A housing is needed for the pulley at each end of a linear axis, 400 a year, bolted to an upright plate 80 mm wide whose face is 49.5 mm from the pulley's axis. Inside are two bearings, 80 mm outside and 16 mm wide, with outer faces 69.7 mm apart, loaded toward the plate with 7,540 N in all; between them a 32 mm belt wraps the pulley, its back at 36.3 mm radius, and leaves through the plate above and below. Either side must accept a gearbox with an 80 mm spigot, 2 mm long, and four M8 screws on a 78 mm square; from the pulley's axis, the plate's M6 screws stand at 18 mm up, 22.5 each way, and 29.5 mm down, 31 each way, reaching 8 mm in, with 6 mm dowels at 21 mm up and down, 9 mm in.

Bearing and spigot share one diameter, so a single straight bore of 80 H7 serves both. It is cut with both circlip grooves in one set-up, which keeps the two bearings and the gearbox in line. The grooves, 83.5 x 2.65 mm, start 2.5 mm below each face and leave room for the spigot.

The block is 99 x 80 x 99 mm, milled from 6061-T6 bar, with at least 9.5 mm of wall round the bore and 7.75 mm round the grooves, apart from the screw holes and the belt's passages. The M8 threads sit in the corners, 16 mm deep from both sides.

Two passages, 37 x 10 mm, let the belt in and out. They stay within 18.5 mm of the middle, and the bearings start at 18.85 mm, so the seats are uncut. Belt pull presses the head onto the plate, so four M6 threads 9.5 mm deep are enough. The dowels are pressed in here. The two outer corners are rounded to R10.

The model, in CadQuery:

```python
"""Head. The pulley's axis is y; the face toward +x lies on the end plate."""

import math
import cadquery as cq

WIDTH = 80  # of the head, and of the plate it is bolted to
LEAD = 0.5  # lead-in chamfer of the bore, dowel holes and passages
EDGE = 0.3
TAP_DRILL = {4: 3.3, 5: 4.2, 6: 5, 8: 6.8, 10: 8.5}
DRILL_ANGLE = 140
HEAD = 99
HEAD_R = 10
BORE = 80  # H7: bearing seats, and the gearbox's centring
CENTRING = 2.5
FLANGE_SQUARE, FLANGE_THREAD, FLANGE_DRILL = 78, 16, 19  # 4 x M8 for the gearbox
PASSAGE_W, PASSAGE_H, PASSAGE_R, PASSAGE_OFF, PASSAGE_DEEP = 37, 10, 4.9, 33, 37.5  # in the head
HEAD_SCREWS = [(side * y, z) for y, z in ((22.5, 18), (31, -29.5)) for side in (-1, 1)]  # from the pulley's axis
HEAD_THREAD = 9.5
HEAD_DRILL = 11.1
DOWEL_OFF = 21
DOWEL_PRESS, DOWEL_PRESS_DEEP = 5.98, 10  # reamed, in the head
GROOVE_D, GROOVE_W = 83.5, 2.65  # DIN 472
HUB_L = WIDTH - 2 * (CENTRING + GROOVE_W)


def drilled(d, depth, thread=0, thread_depth=0, mouth=0):
    """What a drill takes out of a blind hole, point included, with the thread at its major diameter or a chamfered mouth."""
    point = d / 2 / math.tan(math.radians(DRILL_ANGLE / 2))
    top = [(thread / 2, 0), (thread / 2, -thread_depth), (d / 2, -thread_depth)] if thread else [(d / 2 + mouth, 0), (d / 2, -mouth)] if mouth else [(d / 2, 0)]
    return (
        cq.Workplane("XZ")
        .polyline([(0, 0), *top, (d / 2, -depth), (0, -depth - point)])
        .close()
        .revolve(360, (0, 0, 0), (0, 1, 0))
    )


def lead_in(w, h, r, size=LEAD):
    """What the chamfer mill takes off the rim of a rounded rectangle that opens on z = 0."""
    outline = cq.Sketch().rect(w, h).vertices().fillet(r)
    return cq.Workplane("XY", origin=(0, 0, -size)).placeSketch(outline).extrude(size, taper=-45)


flange_hole = drilled(TAP_DRILL[8], FLANGE_DRILL, 8, FLANGE_THREAD)
screw_hole = drilled(TAP_DRILL[6], HEAD_DRILL, 6, HEAD_THREAD)
dowel_hole, passage_rim = drilled(DOWEL_PRESS, DOWEL_PRESS_DEEP, mouth=LEAD), lead_in(PASSAGE_W, PASSAGE_H, PASSAGE_R)
passage = (
    cq.Workplane("XY", origin=(0, 0, -PASSAGE_DEEP))
    .box(PASSAGE_W, PASSAGE_H, PASSAGE_DEEP, centered=(True, True, False))
    .edges("|Z")
    .fillet(PASSAGE_R)
)

head = (
    cq.Workplane("XY")
    .box(HEAD, WIDTH, HEAD)
    .edges("|Y and <X")
    .fillet(HEAD_R)
    .faces("|Y")
    .edges()
    .chamfer(EDGE)
)

# one bore for both bearings, with the circlips' grooves
half = [(BORE / 2 + LEAD, WIDTH / 2), (BORE / 2, WIDTH / 2 - LEAD), (BORE / 2, WIDTH / 2 - CENTRING),
        (GROOVE_D / 2, WIDTH / 2 - CENTRING), (GROOVE_D / 2, HUB_L / 2), (BORE / 2, HUB_L / 2)]
bore = (
    cq.Workplane("XY")
    .polyline([(0, WIDTH / 2), (0, -WIDTH / 2), *[(r, -y) for r, y in half], *half[::-1]])
    .close()
    .revolve(360, (0, 0, 0), (0, 1, 0))
)
head = head.cut(bore)

# the belt's ways in and out
end = cq.Workplane("YZ", origin=(HEAD / 2, 0, 0))
passages = end.pushPoints([(0, -PASSAGE_OFF), (0, PASSAGE_OFF)])
head = head.cut(passages.eachpoint(passage, True))

# gearbox flange, on either side
for plane in ("XZ", "ZX"):
    flange = cq.Workplane(plane).workplane(offset=WIDTH / 2).rarray(FLANGE_SQUARE, FLANGE_SQUARE, 2, 2)
    head = head.cut(flange.eachpoint(flange_hole, True))

head = (
    head.cut(end.pushPoints(HEAD_SCREWS).eachpoint(screw_hole, True))
    .cut(end.pushPoints([(0, -DOWEL_OFF), (0, DOWEL_OFF)]).eachpoint(dowel_hole, True))
    .cut(passages.eachpoint(passage_rim, True))
)

result = head
```
